In a flat joint drive, this part joins the motor's magnet ring and a slipping brake disc to the rotor shaft. Heights count from the fixed wall of the reducer, toward the motor.

- Shaft: a 16.83 mm seat from 6 to 13.2 mm, above a 17.8 mm shoulder.
- A fixed bearing boss, 27 mm across, stands on the wall up to 5 mm.
- Magnet ring: bore 33, outside 41.8, length 14 mm, starting at 7.7 mm. A fixed boss 29 mm across enters it from the far end, down to 13.2 mm.
- Brake disc: bore 35 mm, 1.5 mm thick, underside at 1.5 mm. A wave spring, 42 x 35.5 mm and 2.3 mm high, presses it with 100 N. Above the spring lies a 1 mm spiral retaining ring that seats on 34 mm.
- Torque: 1.2 N m from the magnets; the disc slips at about 0.9 N m.
- 400 a year; dry, up to 2,200 rpm.

All the interfaces are round and share one axis, so the part is turned from 303 bar, which cuts cleanly. It is 12.2 mm long.

A 28.6 mm hollow passes over the fixed boss with 0.8 mm all round, so the bearing sits inside the carrier and costs no length. The web beyond has a 16.8 mm bore, pressed 0.03 mm tight on the shaft over 6.4 mm.

The brake disc rests on a flange 42 mm across and 1 mm thick, which runs 0.5 mm off the wall. It turns on a 34.8 mm land, loose enough to slip. A 1.1 mm groove on that land takes the retaining ring, and the ring's place sets the spring's height.

The magnet ring is bonded on a 32.97 mm seat against a shoulder. The seat is only 5 mm long, because the other fixed boss fills the rest of the ring's bore.

The model, in OpenSCAD:

```openscad
// Rotor carrier. Carries the motor's rotor, and on its flange the brake disc, here called the star.
//
// z runs toward the motor; the face of the reducer's wall, from which the brief counts heights, lies at z = 52.3.

$fn = 96;

LEAD = 0.5;
SPLINE_W = 7.5;
FLEX_Z = 22;
FLEX_L = 21.3;
SPLINE_Z = FLEX_Z + FLEX_L;
SPLINE_TOP = SPLINE_Z + SPLINE_W;
SHIELD_T = 1.5;
SHIELD_BOSS = 27;
ROTOR_BORE = 33;
ROTOR_Z = 60;
ROTOR_SEAT = 5;
CARRIER_BORE = 16.8;
CARRIER_FLANGE = 42;
CARRIER_Z = 52.8;
STAR_BORE = 35;
STAR_T = 1.5;
STAR_Z = 53.8;
// outside, height and bore of the wave spring and of its spiral ring
STAR_SPRING = [42, 2.3, 35.5];
STAR_CLIP = [38.4, 1, 34];
ROTOR_BEARING = [15, 24, 5];
TAIL_BEARING_Z = SPLINE_TOP + SHIELD_T;

TAIL_BEARING_TOP = TAIL_BEARING_Z + ROTOR_BEARING[2];
WEB_Z = TAIL_BEARING_TOP + 1;
CARRIER_TOP = ROTOR_Z + ROTOR_SEAT;
STAR_CLIP_Z = STAR_Z + STAR_T + STAR_SPRING[1];
CARRIER_OUTSIDE = [
    [ROTOR_BORE - 1.03, CARRIER_TOP],
    [ROTOR_BORE - 0.03, CARRIER_TOP - LEAD],
    [ROTOR_BORE - 0.03, ROTOR_Z],
    [STAR_BORE - 0.2, ROTOR_Z],
    [STAR_BORE - 0.2, STAR_Z],
    [CARRIER_FLANGE, STAR_Z],
    [CARRIER_FLANGE, CARRIER_Z]
];
CARRIER_HOLLOW = [
    [SHIELD_BOSS + 1.6, CARRIER_Z],
    [SHIELD_BOSS + 1.6, WEB_Z],
    [CARRIER_BORE + 0.6, WEB_Z],
    [CARRIER_BORE, WEB_Z + 0.3]
];

// Revolves corners [diameter, z] about z.
module turned(profile) {
    rotate_extrude()
        polygon([for (p = profile) [p[0] / 2, p[1]]]);
}

module ring(outside, bore, z0, z1) {
    translate([0, 0, z0])
        linear_extrude(height = z1 - z0)
            difference() {
                circle(d = outside);
                circle(d = bore);
            }
}

module carrier() {
    width = STAR_CLIP[1];
    groove = STAR_CLIP[2];
    difference() {
        turned(concat(CARRIER_OUTSIDE, CARRIER_HOLLOW, [[CARRIER_BORE, CARRIER_TOP]]));
        ring(STAR_BORE, groove, STAR_CLIP_Z - 0.1, STAR_CLIP_Z + width);
    }
}

carrier();
```
